- Flexible lead between a fixed solder pin and a drum that swings to and fro through 87°, 89° at its stop.
- Datum: the drum's axis. The drum is 10 mm across and insulating; half its circumference is free for this lead, and a coil wire is soldered on there.
- The pin is 1.3 mm thick and stands upright, its centre 11 mm to one side of the axis. It ends 12 mm below the axis.
- An end wall stands 8.15 mm from the axis on the other side.
- A second lead runs beside it, 3.2 mm away along the axis.
- Current: 0.5 A steady, 1.25 A peak.
- Life: 10 million strokes, with no noticeable pull on the shaft.
- 100 a year.

Ten million bends decide this part. Stress goes with thickness, so it is spring-hard phosphor bronze foil, only 0.015 mm thick. Rolling on and off the 5 mm radius changes its stress by 110,000 x 0.015 / 10 = 165 MPa. As a pull that comes and goes, that equals about 97 MPa fully reversed, against a limit near 200.

It lies half a turn on the drum. One quarter, 90°, unrolls, which covers the 89° at the stop. The other is bonded down, so the solder joint there never flexes. From the drum the strip drops 13 mm, turns up through a loop of 7.7 mm radius and ends along 5 mm of the pin.

At 2 mm wide it leaves 1.2 mm to its neighbour. Its resistance is about 0.2 ohm, so 0.5 A makes only 0.05 W.

It is laser cut flat, then curled round mandrels and stress-relieved on them, since foil this thin would spring straight again.

CAD program (FreeCAD, mm):

```python
"""Current strip. About its shaft: half a turn on the hub, down, and round a loop up to its pin."""

import math

import FreeCAD as App
import Part
from FreeCAD import Vector

SHAFT_U = 22
HUB_D = 10
STRIP_T = 0.015
STRIP_W = 2
STRIP_TAB = 0.5
STRIP_DROP = 13
STRIP_TAIL = 6
STRIP_UNROLLS, STRIP_BONDED = 90, 90  # degrees of the hub: the first part lifts off as the drum turns, the second is bonded and takes the coil's lead
PIN_D = 1.3
PIN_U = 11
STRIP_LOOP_R = (SHAFT_U + HUB_D / 2 - PIN_U - PIN_D / 2 - STRIP_T) / 2

z = -STRIP_W / 2
up = Vector(0, 0, 1)
hub_r, loop = HUB_D / 2, Vector(HUB_D / 2 - STRIP_LOOP_R, -STRIP_DROP, z)
wrap_angle = STRIP_UNROLLS + STRIP_BONDED
a = math.radians(wrap_angle)
radial = Vector(math.cos(a), math.sin(a), 0)
tangent = Vector(-math.sin(a), math.cos(a), 0)

sides = []
tab_ends = []
tail_ends = []
for t in (0, STRIP_T):
    wrap_end = Vector(0, 0, z) + radial * (hub_r + t)
    tab_end = wrap_end + tangent * STRIP_TAB
    turn_start = loop - Vector(STRIP_LOOP_R + t, 0, 0)
    tail_end = turn_start + Vector(0, STRIP_TAIL, 0)
    sides.append([
        Part.makeLine(tab_end, wrap_end),
        Part.makeCircle(hub_r + t, Vector(0, 0, z), up, 0, wrap_angle),
        Part.makeLine(Vector(hub_r + t, 0, z), Vector(hub_r + t, -STRIP_DROP, z)),
        Part.makeCircle(STRIP_LOOP_R + t, loop, up, 180, 360),
        Part.makeLine(turn_start, tail_end),
    ])
    tab_ends.append(tab_end)
    tail_ends.append(tail_end)

# along the inner side, across the tail, back along the outer side, across the tab
inner, outer = sides
edges = inner + [Part.makeLine(*tail_ends)] + outer[::-1] + [Part.makeLine(*tab_ends)]

profile = Part.Face(Part.Wire(edges))
strip = profile.extrude(Vector(0, 0, STRIP_W))

result = strip
Part.show(result)
```
